Hand snips for 1.2 mm steel sheet have two blades that cross on a bolt. This is the one behind the cutting plane.
Datum: the bolt's axis and the cutting plane. x runs back, y toward this blade's tang.

- The other blade slides on the cutting plane. At mid-stroke its convex edge (225 mm radius) runs from (-16, 1) to (-54, 4.7). The blades open 9 degrees from there and close 8.
- The bolt's 8.47 mm shank enters 2.5 mm, followed by an M8 x 1 thread that ends 13.6 mm past the plane. A 4 mm jam nut bears on this blade.
- A 6.28 mm handle pin passes through at (56.5, 13), between cheeks 13 mm apart, centred on the cutting plane.
- The tang must clear the return spring. At mid-stroke its coil, 20.5 mm across, is centred at (28.6, 0) and encloses the handles' pivot bolt at (24, 0). One leg runs back past the eye, on the side toward y = 0.
- Loads: 1.3 kN at the tip or 4.8 kN at the throat, and 1.4 kN at the pin.
- The offcut must pass this jaw.
- The edge must last in site use.
- 200,000 a year.

The blade needs a hard edge, a thick hub and a wide eye, so I forge it in O1 tool steel, harden it whole and grind the running faces.

The edge runs from (-16, 3) to (-54, -1.6) with a 225 mm radius. Against the other edge it crosses at about 10 degrees near the throat and 15 at the tip. Its 78 degree land is 1.9 to 2.1 mm high, more than the sheet, with a 55 degree bevel behind that is set out from 1.3 mm above the edge. The face stands 0.1 mm proud at the tip to keep the edges pressed together.

Behind a narrow land the jaw falls away at 15 degrees for the offcut. At the throat, 1.3 kN × 38 mm on about 140 mm³ gives some 360 MPa.

The hub is 8 mm high: an 8.5 mm bore 4 mm deep for the shank, then 4 mm of thread. The tang is cranked 3 mm to centre it between the cheeks, and bosses make the eye 12.6 mm wide.

The model, in FreeCAD:

```python
"""Far blade."""

import math
import FreeCAD as App
import Part
from FreeCAD import Vector

BOLT_X = -24
PIN_X, PIN_Y = 32.5, 13
PIN_HOLE = 6.4
BOLT_THREAD = 8  # M8 x 1, tapped in the far blade
BOLT_HOLE = 8.5
PILOT_DEPTH = 4
BLADE, PARTING, DRAFT, EDGE_R, STOCK = 6, 1, 5, 0.9, 1
SEAT_R = 6.5
FAR_HUB = 8
CRANK_WAY, CRANK_FROM, CRANK_TO, CRANK_R = 36, 22, 30, 6  # brings both tangs into one plane
FACE_TO = 21  # the ground face ends here, and runs out into the crank without a notch
SET, SET_FROM, SET_L = 0.1, -19, 27
TAPER_WAY, TAPER_FROM, TAPER = 23, -18, 5  # the jaws thin toward their tips
EDGE_ANGLE, BEVEL_Z = 78, 1.3  # a blunt land, higher than the sheet is thick
LAND_TILT = 20  # the land is ground with the blade rolled about its edge
THROAT_R = 2.5
FAR_BEVEL = 55  # steeper, to leave the slimmer jaw strong
FAR_EDGE = [(-16, 3), (-54, -1.6)]
SWEEP_R = 225  # both edges are convex, so they cross at 10 degrees near the throat and 15 at the tips
EYE = (PIN_X - BOLT_X, PIN_Y)
BOSS_R, BOSS_PLAY = 5.2, 0.2  # bosses on each eye fill its channel
EYE_RIM = [(62.5, 5, 5.5), (62.5, 19.5, 5.5), (49.4, 18.3, 1.5)]
HEEL = [(7, -20.5, 5), (14.5, -11, 3), (13, -1, 20)]
FAR_BLADE = [(-54.5, -0.9, 1.3), (-54, -5.7, 1.5), (-37, -15, 50), (-6, -10, 5), (-0.5, -20, 6), *HEEL, (19, 17, 12),
             (30, 17, 10), *EYE_RIM, (48.3, 27, 2), (21, 32, 16), (-3, 17, 20), (-10, 4.5, 3), (-35, 2.4, 200)]
RELIEF, RELIEF_R = 15, 14  # the far jaw falls away behind a narrow land, to let the offcut pass
LAND = [(-23, -2.5), (-54, -4.2)]
DIMPLE, DIMPLE_D, DIMPLE_DEPTH = (33.5, 22.5), 8, 0.4
SHEET = 1.5
WIDTH = 16
BOSS_Z = WIDTH / 2 - SHEET - BOSS_PLAY

ORIGIN, X, Z = Vector(0, 0, 0), Vector(1, 0, 0), Vector(0, 0, 1)


def arcs(corners):
    """The centre, start, middle and end of the arc that rounds each corner."""
    points = [Vector(x, y, 0) for x, y, _ in corners]
    found = []
    for i, (_, _, r) in enumerate(corners):
        back = (points[i - 1] - points[i]).normalize()
        on = (points[(i + 1) % len(points)] - points[i]).normalize()
        inward, half = (back + on).normalize(), back.getAngle(on) / 2
        centre, reach = points[i] + inward * (r / math.sin(half)), r / math.tan(half)
        found.append((centre, points[i] + back * reach, centre - inward * r, points[i] + on * reach))
    return found


def upright(corners, way):
    """A prism 60 to each side of the upright plane whose x points that way."""
    rounds, edges = arcs(corners), []
    for i, (_, start, middle, end) in enumerate(rounds):
        edges.append(Part.makeLine(rounds[i - 1][3], start))
        if corners[i][2]:
            edges.append(Part.Arc(start, middle, end).toShape())
    prism = Part.Face(Part.Wire(edges)).extrude(Vector(0, 0, 120)).translated(Vector(0, 0, -60))
    return prism.rotated(ORIGIN, X, 90).rotated(ORIGIN, Z, way)


def drafted(corners, half, angle):
    """A face drawn out to both sides of z = 0, with draft."""
    up, inset = Vector(0, 0, half), half * math.tan(math.radians(angle))
    rounds = []
    for centre, *low in arcs(corners):
        start, end = low[0] - centre, low[2] - centre
        side = math.copysign(1, start.cross(end).z)  # -1 in a hollow corner
        high = [centre + (p - centre) * (1 - side * inset / start.Length) + up for p in low]
        rounds.append((centre, side, math.degrees(start.getAngle(end)), low, high))

    faces, rim = [], []
    for i, (centre, side, turn, low, high) in enumerate(rounds):
        last_low, last_high = rounds[i - 1][3:]
        flat = Part.makePolygon([last_low[2], low[0], high[0], last_high[2], last_low[2]])
        faces.append(Part.Face(flat))
        faces += Part.makeLine(low[0], high[0]).revolve(centre, Vector(0, 0, side), turn).Faces
        rim += [Part.makeLine(last_high[2], high[0]), Part.Arc(*high).toShape()]
    faces.append(Part.Face(Part.Wire(rim)))
    faces += Part.makeCompound(faces).mirror(ORIGIN, Z).Faces
    return Part.Solid(Part.Shell(faces))


def on_parting(shape):
    """Whether a face or an edge reaches the parting line."""
    return any(abs(vertex.Z - PARTING) < 0.01 for vertex in shape.Vertexes)


def drafted_boss(r, height, base):
    """A round boss that narrows upward with the draft."""
    return Part.makeCone(r, r - height * math.tan(math.radians(DRAFT)), height, base)


def forging(corners, hub):
    """A blade as forged, with stock on the cutting face, the bosses and the seat."""
    tang = BLADE / 2
    crank = upright([
        (-80, -STOCK, 0), (CRANK_FROM + 2 * STOCK, -STOCK, CRANK_R), (CRANK_TO, -tang, CRANK_R), (80, -tang, 0),
        (80, tang, 0), (CRANK_TO, tang, CRANK_R), (CRANK_FROM, BLADE, CRANK_R), (-80, BLADE, 0)], CRANK_WAY)
    taper = (
        Part.makeBox(60, 120, BLADE, Vector(-60, -60, 0))
        .rotated(ORIGIN, Vector(0, -1, 0), TAPER)
        .translated(Vector(TAPER_FROM, 0, BLADE))
        .rotated(ORIGIN, Z, TAPER_WAY)
    )
    part = drafted(corners, BLADE, DRAFT).translated(Vector(0, 0, PARTING)).common(crank).cut(taper)

    # round the rims of the flanks, but not the parting line or the upright seams
    flanks = [face for face in part.Faces if on_parting(face)]
    rims = [edge for face in flanks for edge in face.Edges if not on_parting(edge)]
    part = part.makeFillet(EDGE_R, rims)

    boss = drafted_boss(BOSS_R, BOSS_Z + STOCK - tang + EDGE_R, Vector(*EYE, tang - EDGE_R))
    seat = drafted_boss(SEAT_R, hub + STOCK - BLADE, Vector(0, 0, BLADE))
    part = part.fuse(boss).fuse(boss.mirror(ORIGIN, Z)).fuse(seat)
    foot = min(part.Edges, key=lambda edge: (edge.CenterOfMass - Vector(0, 0, BLADE)).Length)
    return part.makeFillet(hub - BLADE, [foot])


def sweep_axis(line):
    """The axis of the convex arc from a line's throat to its tip."""
    throat, tip = [Vector(x, y, 0) for x, y in line]
    middle, chord = (throat + tip) * 0.5, tip - throat
    square = Vector(-chord.y, chord.x, 0).normalize()
    return middle + square * math.sqrt(SWEEP_R ** 2 - chord.Length ** 2 / 4)


def furrow(line, r, z, slope, top):
    """A flank that rises from an arc along a jaw at height z, and turns round at the throat with radius r."""
    throat, axis = Vector(*line[0], 0), sweep_axis(line)
    across = (axis - throat).normalize()
    centre, run = throat - across * r, 1 / math.tan(math.radians(slope))
    profile = [(0, z - STOCK), (r - STOCK * run, z - STOCK), (r + top * run, z + top), (0, z + top)]
    points = [centre + across * x + Vector(0, 0, height) for x, height in profile]
    face = Part.Face(Part.makePolygon(points + points[:1]))
    along = face.revolve(axis, Z, 15)
    around = face.revolve(centre, Vector(0, 0, math.copysign(1, r)), 180)
    return along.fuse(around).removeSplitter()


def jaw_relief():
    return furrow(LAND, -RELIEF_R, 0, RELIEF, BLADE / 2)


def far_forging():
    dimple = Part.makeCone(DIMPLE_D / 2, DIMPLE_D / 2 - DIMPLE_DEPTH, DIMPLE_DEPTH, Vector(*DIMPLE, -BLADE / 2))
    return forging(FAR_BLADE, FAR_HUB).cut(jaw_relief()).cut(dimple)


def blade(forged, edge, bevel, hub):
    """A forging with its faces machined, its eye reamed and its edge ground."""
    face = upright([
        (SET_FROM - 2 * SET_L, -2 * SET, 0), (SET_FROM, 0, 0), (FACE_TO + CRANK_R, 0, CRANK_R),
        (FACE_TO + CRANK_R, -2 * BLADE, 0), (SET_FROM - 2 * SET_L, -2 * BLADE, 0)], CRANK_WAY)
    part = forged.cut(face)
    for base in [Vector(*EYE, BOSS_Z), Vector(*EYE, -BOSS_Z - 2 * STOCK), Vector(0, 0, hub)]:
        part = part.cut(Part.makeCylinder(SEAT_R, 2 * STOCK, base))
    pin_hole = Part.makeCylinder(PIN_HOLE / 2, WIDTH, Vector(*EYE, -WIDTH / 2))
    throat, tip = [Vector(x, y, 0) for x, y in edge]
    land = furrow(edge, THROAT_R, 0, EDGE_ANGLE - LAND_TILT, BLADE)
    return (
        part.cut(pin_hole)
        .cut(land.rotated(throat, tip - throat, LAND_TILT))
        .cut(furrow(edge, THROAT_R, BEVEL_Z, bevel, 2 * BLADE))
    )


result = (
    blade(far_forging(), FAR_EDGE, FAR_BEVEL, FAR_HUB)
    .cut(Part.makeCylinder(BOLT_THREAD / 2, WIDTH))
    .cut(Part.makeCylinder(BOLT_HOLE / 2, PILOT_DEPTH))
    .removeSplitter()
)
Part.show(result)
```
